- Datum for everything here: the inner face of the drive housing's end wall, outward positive.
- The part turns in place and moves the electrode nut of a variable capacitor. The nut is bronze, M6 x 0.75 and 16 mm long; it covers -49 to -33 mm at one end of travel and -27 to -11 mm at the other.
- It runs in a 6 mm reamed hole from 0 to 7.5 mm, then passes a thrust bearing of 6 mm bore up to 12 mm.
- A drive collar rests on the bearing and carries the pull. It has an M6 x 0.75 thread from 13 to 21.5 mm, a blind 5.3 mm bore to 24.5 mm, and an M3 set screw at 22 mm.
- Once the nut has landed on its inner stop, the shaft must stop after 0.3 mm of outward float.
- Up to 680 N tension and 0.3 N m, both directions. Greased. 1,000 a year.

One turned bar of 303 stainless does everything; it cuts cleanly, doesn't rust and pairs well with a bronze nut.

Inward, the M6 x 0.75 thread reaches to -50.3 mm, so the nut stays on it at both ends of travel. At 680 N its 22 mm² section sees 31 MPa. An 8 mm shoulder, larger than the 6 mm hole, stands 0.3 mm from the housing's wall and becomes the shaft's stop.

Outward, a 5.97 mm journal runs in the reamed hole with 0.03 mm of play. Its last 8 mm are threaded for the collar. A 4 mm pilot then goes on to 24.5 mm, the bottom of the collar's bore. The collar jams against the pilot's end, and the set screw bites its side without touching the thread.

A slot 1 mm wide in the inner end lets a screwdriver hold the shaft while the collar is tightened.

CAD program (CadQuery, mm):

```python
"""Lead screw. z = 0 is the shoulder's outer face, 0.3 mm inward of the housing wall's inner face; +z points outward."""

import cadquery as cq

CROWN_AT = 145
SCREW_D = 6
COLLAR_AT = 217
COLLAR_CORE_L = 12.5
JOURNAL_D, END_THREAD_L, PILOT_D, SHANK_D, SHANK_L, THREAD_L = 5.97, 8, 4, 8, 7, 43
SLOT_W, SLOT_L, END_PLAY = 1, 1.5, 0.3
HOUSING_L = 76
TOP_T = 16
SCREW_AT = CROWN_AT + HOUSING_L - TOP_T - END_PLAY
JOURNAL_L, PILOT_Z = COLLAR_AT + END_THREAD_L - SCREW_AT, COLLAR_AT + COLLAR_CORE_L - SCREW_AT
EDGE = 0.4  # chamfer on turned edges

tip = -SHANK_L - THREAD_L

# the collar is tightened onto its end, and the set screw bites its side
pilot = cq.Workplane("XY").circle(PILOT_D / 2).extrude(PILOT_Z)
journal = cq.Workplane("XY").circle(JOURNAL_D / 2).extrude(JOURNAL_L).faces(">Z").edges().chamfer(EDGE)
# meets the housing and stops the shaft just past greatest capacitance
shank = cq.Workplane("XY").circle(SHANK_D / 2).extrude(-SHANK_L)
thread = cq.Workplane("XY").circle(SCREW_D / 2).extrude(tip).faces("<Z").edges().chamfer(2 * EDGE)
# a screwdriver holds it while the collar is tightened
slot = cq.Workplane("XY", origin=(0, 0, tip)).box(SHANK_D, SLOT_W, SLOT_L, centered=(True, True, False))

result = pilot.union(journal).union(shank).union(thread).cut(slot)
```
